- One part, two jobs on a motor's 12.7 mm shaft.
- As damper: sits between the end of a plastic hub (16.7 mm diameter at one end of the motor, 18 mm at the other) and a hard 20 mm thrust washer with a 12.9 mm bore, and softens end knocks when the rotor shifts through its 0.4 mm of play.
- As oil slinger: sits alone on the shaft, 2.3 mm outside the bearing, and throws off creeping oil. It must turn with the shaft and stay in place with nothing behind it. Wicking surrounds it at 26 mm diameter.
- As damper it must pass through a 21 mm hole at assembly.
- Turns at 1,725 rpm, warm and always oily.
- Two of each per motor: 6,000,000 a year.

Both jobs want the same thing: a soft ring that grips the shaft. Making them one part saves a tool and a bin, and at six million a year a flat piece die-cut from sheet is the cheapest form. Nitrile rubber stands the oil.

The bore is 12.2 mm, so it stretches by 0.5 mm, about 4 %, on the shaft. That is what holds the slinger in place and makes it turn; a loose washer would let oil creep past underneath.

The outside is 20 mm, and about 20.4 mm once stretched on the shaft. It covers the thrust washer's whole face, though the hub behind backs the rubber only out to 16.7 mm at one end and 18 mm at the other. It passes the 21 mm hole with 0.3 mm to spare all round, and as slinger stands 3.8 mm proud of the shaft while staying 2.8 mm clear of the wicking. At 1 mm thick it gives a little under a knock without letting the rotor wander. The 3.9 mm wide web cuts cleanly.

The part in FreeCAD (millimetres):

```python
"""Damper washer."""

import FreeCAD as App
import Part
from FreeCAD import Vector

WASHER_D = 20
DAMPER_T = 1
SQUEEZE = 0.5
SHAFT_D = 12.7

bore = SHAFT_D - SQUEEZE
outside = WASHER_D
length = DAMPER_T

washer = Part.makeCylinder(outside / 2, length)
result = washer.cut(Part.makeCylinder(bore / 2, length))

Part.show(result)
```
